An adapter connects a round gearhead to a square motor and holds the bearing of the hub between them. z = 0 is its front end.

- Gearhead barrel: 60 mm outside, 54 mm bore, ending at z = 7.8; four radial M3 screws at z = 2.8, every 90° from x. A 51 x 0.5 disc lies against the front end, with a 51 x 1 O-ring round it.
- Bearing: 35 x 10 at z = 2.3 to 12.3, a 35 x 1.5 O-ring round its middle and a 35 x 1.5 bore circlip behind.
- Motor: 66 mm square, face at z = 34.8, spigot 40 x 2.5 with a 40 x 1 O-ring; M4 screws at (±26.5, ±26.5).
- Turning clamp, 32 mm across, z = 19.8 to 29.8. Its M4 cap screw (head 7 mm) goes in from +x at y = 9, z = 24.8. A barbed push-in cap for an 8 mm hole, with an 11 mm head, then closes the way in.
- Carries about 3 kg of motor and electronics, and 1.5 N m.
- IP54; 300 a year.

Barrel, bearing and motor must share one axis, so their seats are turned on one piece of 6061-T6. The blank is turned to 89 mm, just over the square's corners, then milled to 66 mm square. A 45° cone leads from 59 mm at the barrel to the corners and runs out in scallops on the flats.

A 2.3 mm lip with a 30 mm opening stops the bearing in front; a groove takes the circlip behind. A second groove, 2 mm wide, seats the O-ring that seals the bearing and keeps it from creeping in warm aluminium.

Behind the bearing the bore opens to 40 mm, which centres the motor and leaves 4 mm round the clamp. An 8 mm side hole lets the clamp screw's 7 mm head through. The push-in cap must close it before the drive runs, for IP54 and to cover the turning clamp.

The M4 threads are 9.5 mm deep. Their drilled holes stay over 4 mm clear of the cone, so the corners stay whole.

CAD program (FreeCAD, mm):

```python
"""Adapter."""

import math
import FreeCAD as App
import Part
from FreeCAD import Vector

EDGE = 0.3  # lead-in and edge break
SPIGOT_PLAY = 0.07
M7 = 0.01
PITCH = {2.5: 0.45, 3: 0.5, 4: 0.7, 5: 0.8, 14: 1, 16: 1.5}
DRILL_POINT = 140
QUARTERS = (0, 90, 180, 270)
B6003 = (17, 35, 10, 21.6)
CLIP_35 = (37, 1.5, 3.4, 5.4, 2.5)
CLIP_PLAY = 0.1
WASHER_T = 0.5
END_FLOAT = 0.1
OUT_FACE = 13
OUT_CARRIER_T = 6
IN_FACE = 8
IN_CARRIER_T = 3.5
CARRIER_BOSS_H = 0.5
THRUST_DISC_D = 51
THRUST_DISC_T = 0.5
SPIGOT_H = 3
BEARING_SUNK = 0.5
REGISTER_D = 54  # the adapter slides into the barrel, so nothing squeezes the bearing under it
BARREL_END_Y = 60
BARREL_SCREW_Y = 55
FRONT_BEARING_Y = BEARING_SUNK - SPIGOT_H
SPACER_Y = FRONT_BEARING_Y + B6003[2]
REAR_BEARING_Y = SPACER_Y + CLIP_35[1]
OUT_BOSS_Y = REAR_BEARING_Y + B6003[2]
OUT_CARRIER_Y = OUT_BOSS_Y + CARRIER_BOSS_H
SHAFT_END_Y = OUT_CARRIER_Y + OUT_CARRIER_T
OUT_PLANET_Y = SHAFT_END_Y + WASHER_T
STAGE_DISC_Y = OUT_PLANET_Y + OUT_FACE + END_FLOAT
IN_CARRIER_Y = STAGE_DISC_Y + THRUST_DISC_T
IN_PLANET_Y = IN_CARRIER_Y + IN_CARRIER_T + WASHER_T
RING_END_Y = IN_PLANET_Y + IN_FACE + END_FLOAT
ADAPTER_Y = RING_END_Y + THRUST_DISC_T
SQUARE, SQUARE_R, CONE_D, MOTOR_Y = 66, 5.5, 59, 87
HUB_BEARING_Y = 54.5
HUB_END_Y = 82
ADAPTER_LIP_D = 30
CREEP_RING_Y, CREEP_SEAT_W = HUB_BEARING_Y + B6003[2] / 2, 2  # an O-ring round the hub's bearing seals it and holds it still when warm
CLAMP_Y = 72
CLAMP_ARM = 9
CLAMP_SCREW_Y = (CLAMP_Y + HUB_END_Y) / 2
ACCESS_D = 8
ADAPTER_ROOM_Y = 69
MOTOR_SPIGOT_D = 40
MOTOR_SCREW_AT = 26.5
SPIGOT_SEAT_W = 1.4
SPIGOT_SEAT_H = 0.75
RING_SEAT_H = 1.15


def four(x, y):
    return [(x, y), (-x, y), (-x, -y), (x, -y)]


def turned(start, outside, inside=(), edge=EDGE):
    """Outer and inner line (d, z) of a turned piece, from its steps (d, z where it ends[, edge break]); d may be the two ends of a cone."""
    lines = []
    for steps, way in ((outside, 1), (inside, -1)):
        line, z = [], start
        for k, (d, end, *own) in enumerate(steps):
            c = own[0] if own else edge
            if isinstance(d, tuple):
                line += [(d[0], z), (d[1], end)]
            else:
                ends = []
                for other, at, inward in ((k - 1, z, 1), (k + 1, end, -1)):
                    beside = steps[other][0] if 0 <= other < len(steps) else d - way * 100
                    drop = way * (d - (beside[inward > 0] if isinstance(beside, tuple) else beside)) / 2
                    size = min(c, drop / 2)
                    ends.append([(d - way * 2 * size, at), (d, at + inward * size)][::inward] if size > 0 else [(d, at)])
                line += ends[0] + ends[1]
            z = end
        lines.append([p for k, p in enumerate(line) if not k or p != line[k - 1]])
    return lines


def half_section(profile):
    outer, inner = profile
    points = [Vector(d / 2, 0, z) for d, z in outer + inner[::-1]]
    return Part.Face(Part.makePolygon(points + points[:1]))


def point_length(d, angle=DRILL_POINT):
    return d / 2 / math.tan(math.radians(angle / 2))


def drilled_depth(thread, depth):
    return depth + 1.5 * PITCH[thread] + 0.1


def blind_hole(d, depth, drill, drilled, angle=DRILL_POINT):
    """A hole from z = 0 down, tapped or reamed to d, with the drill's run-on and point under it."""
    steps = [(d, 0), (d, -depth)] + [(drill, -depth)] * (drill < d) + [(drill, -drilled)] * (drilled > depth)
    section = half_section((steps + [(0, -drilled - point_length(drill, angle))], [(0, 0)]))
    return section.revolve(Vector(0, 0, 0), Vector(0, 0, 1), 360)


def tapped_hole(thread, depth):
    return blind_hole(thread, depth, round(thread - PITCH[thread], 2), drilled_depth(thread, depth))


def groove(clip, face, way):
    """Diameter, start and end of a circlip's groove, on the given side of the face that the clip bears on."""
    return (clip[0], *sorted((face, face + way * (clip[1] + CLIP_PLAY))))


BLANK_D = 89  # turned over the square's corners
ADAPTER_L, CONE_Z, ACCESS_Z = MOTOR_Y - ADAPTER_Y, BARREL_END_Y - ADAPTER_Y, CLAMP_SCREW_Y - ADAPTER_Y
ADAPTER = turned(0, [(THRUST_DISC_D, SPIGOT_SEAT_H - THRUST_DISC_T, 0), (REGISTER_D - SPIGOT_PLAY, CONE_Z),
                     ((CONE_D, BLANK_D), CONE_Z + (BLANK_D - CONE_D) / 2), (BLANK_D, ADAPTER_L, 0)],
                 [(ADAPTER_LIP_D, HUB_BEARING_Y - ADAPTER_Y), (B6003[1] - M7, ADAPTER_ROOM_Y - ADAPTER_Y, 0.5), (MOTOR_SPIGOT_D, ADAPTER_L - SPIGOT_SEAT_H),
                  (MOTOR_SPIGOT_D + 2 * SPIGOT_SEAT_W, ADAPTER_L, 0.1)])
ADAPTER_GROOVE = groove(CLIP_35, HUB_BEARING_Y + B6003[2] - ADAPTER_Y, 1)
CREEP_GROOVE = (B6003[1] + 2 * RING_SEAT_H, *[CREEP_RING_Y - ADAPTER_Y + side * CREEP_SEAT_W / 2 for side in (-1, 1)])
BARREL_THREAD_L, MOTOR_THREAD_L = 6, 9.5

flange = Part.makeBox(SQUARE, SQUARE, ADAPTER_L, Vector(-SQUARE / 2, -SQUARE / 2, 0))
flange = flange.makeFillet(SQUARE_R, [e for e in flange.Edges if e.BoundBox.ZLength > ADAPTER_L / 2])
flange = flange.makeChamfer(EDGE, [e for e in flange.Edges if abs(e.CenterOfMass.z - ADAPTER_L) < 1e-4])

adapter = half_section(ADAPTER).revolve(Vector(0, 0, 0), Vector(0, 0, 1), 360)
adapter = adapter.common(flange)  # the cone runs out in scallops on the flats
for d, z0, z1 in (ADAPTER_GROOVE, CREEP_GROOVE):
    adapter = adapter.cut(Part.makeCylinder(d / 2, z1 - z0, Vector(0, 0, z0)))

barrel_hole = tapped_hole(3, BARREL_THREAD_L).rotated(Vector(0, 0, 0), Vector(0, 1, 0), 90)  # z turned to +x
barrel_hole = barrel_hole.translated(Vector(REGISTER_D / 2, 0, BARREL_SCREW_Y - ADAPTER_Y))
for turn in QUARTERS:
    adapter = adapter.cut(barrel_hole.rotated(Vector(0, 0, 0), Vector(0, 0, 1), turn))

motor_hole = tapped_hole(4, MOTOR_THREAD_L)
for x, y in four(MOTOR_SCREW_AT, MOTOR_SCREW_AT):
    adapter = adapter.cut(motor_hole.translated(Vector(x, y, ADAPTER_L)))

access = Part.makeCylinder(ACCESS_D / 2, SQUARE, Vector(0, CLAMP_ARM, ACCESS_Z), Vector(1, 0, 0))  # for the clamp screw's key
adapter = adapter.cut(access)

result = adapter
Part.show(result)
```
